- Guides the round sliding tube of a telescopic robot arm, and stops it at full stroke.
- Datum: the end of the outer tube, z = 0, with z outward.
- Sliding tube: 28 mm, hard anodised; 240 mm of stroke at 10 mm/s.
- Holder: an aluminium bore of 31.91 mm, from z = -3 to 40.
- Behind the holder is a 36 mm square bore. At full stroke a carrier on the sliding tube arrives there at z = -6, with up to 2,880 N.
- Side load at full stroke: 49 N of payload, 540 mm beyond z = 40, and about 22 N of hand, 420 mm beyond it. The carrier's far end, 110 mm behind z = 40, gives the other support.
- Retracted, four countersunk M4 screws in the tube are reached through the holder, at z = 12 and 32 on two opposite sides. Their heads are 9 mm wide.
- Dusty, lightly greased. Three a year.

A plastic liner can run on the anodised tube without scoring it. I chose acetal rod because it slides well with little grease and turns easily, and the piece is cheap to renew when worn. ABS turns as easily, but it is no bearing plastic: it wears tens of times as fast as acetal, and many greases crack it under stress.

The outside is 32 mm, a 0.09 mm press in the holder. That press closes the bore by up to as much, so I turn the bore to 28.29 mm and expect 0.2 mm of play on the tube. The liner fills the holder's whole length, because payload and hand push on its mouth with (49 × (540 + 110) + 22 × (420 + 110)) / 110 = 396 N.

A 35 mm flange, 3 mm thick, lies behind the holder and takes the carrier's blow. After the chamfers about 95 mm² of it is backed by metal, so a full stall presses with 30 MPa. ABS stands that, but without much in hand; acetal, which yields near 65 MPa, bears it twice over. Four 9.5 mm cross holes let the screws and their driver through.

CAD program (build123d, mm):

```python
"""Slide bush, turned from acetal rod. A liner in the holder; its flange is the stop at the end of the stroke. It is bored larger by all that the press fit closes it."""

import functools
from build123d import *

LEAD_IN = 0.5
PLASTIC_FIT = 0.09
SQUARE_END = 370
HOLDER_D = 36
HOLDER_L = 40
HOLDER_SPIGOT = 3
SLIDE_BUSH = 32
SLIDE_BUSH_FLANGE = (35, 3)
BUSH_PLAY = 0.2  # what is left round the drawn and anodised tube once the bush is pressed in
SLIDE_D = 28
SLIDE_END = 412
WRIST_SCREW_ZS = (10, 30)


def half_section(*points):
    """The face that a turned piece is revolved from. A point is (radius, z), or (radius, z, chamfer)."""
    spots, line = [Vector(p[0], 0, p[1]) for p in points], []
    for k, (point, spot) in enumerate(zip(points, spots)):
        line += [spot + (spots[n % len(spots)] - spot).normalized() * point[2] for n in (k - 1, k + 1)] if len(point) > 2 else [spot]
    return Face(Wire.make_polygon(line))


@functools.cache
def bit(*points):
    """What a tool leaves of a hole: (diameter, depth) from the mouth down."""
    return Solid.revolve(half_section((0, 0), *((d / 2, -depth) for d, depth in points), *([(0, -points[-1][1])] if points[-1][0] else [])), 360, Axis.Z)


def plain(d, depth):
    return bit((d, 0), (d, depth))


def drill(tool, face, spots=((0, 0),)):
    """Sinks the tool into the piece being built, at each spot of that face."""
    with Locations(face), Locations(*spots):
        add(tool, mode=Mode.SUBTRACT)


def end_y(way, y, x=0, z=0):
    """A face that looks along y; its first axis is x."""
    return Plane((x, y, z), (1, 0, 0), (0, way, 0))


BUSH_X = SQUARE_END - HOLDER_SPIGOT - SLIDE_BUSH_FLANGE[1]


def wrist_screw_faces(radius, end):
    """A face for each screw of the wrist's fitting, where the slide tube ends at z = end."""
    return [end_y(way, way * radius, z=end - z) for way in (-1, 1) for z in WRIST_SCREW_ZS]


def drill_screw_ways():
    """The ways in and out for the wrist fitting's screws."""
    for face in wrist_screw_faces(HOLDER_D / 2, SLIDE_END - SQUARE_END):
        drill(plain(9.5, HOLDER_D / 2), face)


bore, start = (SLIDE_D + BUSH_PLAY + PLASTIC_FIT) / 2, BUSH_X - SQUARE_END
with BuildPart() as part:
    revolve(half_section((bore, start, LEAD_IN), (SLIDE_BUSH_FLANGE[0] / 2, start), (SLIDE_BUSH_FLANGE[0] / 2, -HOLDER_SPIGOT), (SLIDE_BUSH / 2, -HOLDER_SPIGOT),
                         (SLIDE_BUSH / 2, HOLDER_L, LEAD_IN), (bore, HOLDER_L)), Axis.Z)
    drill_screw_ways()

result = part.part
```
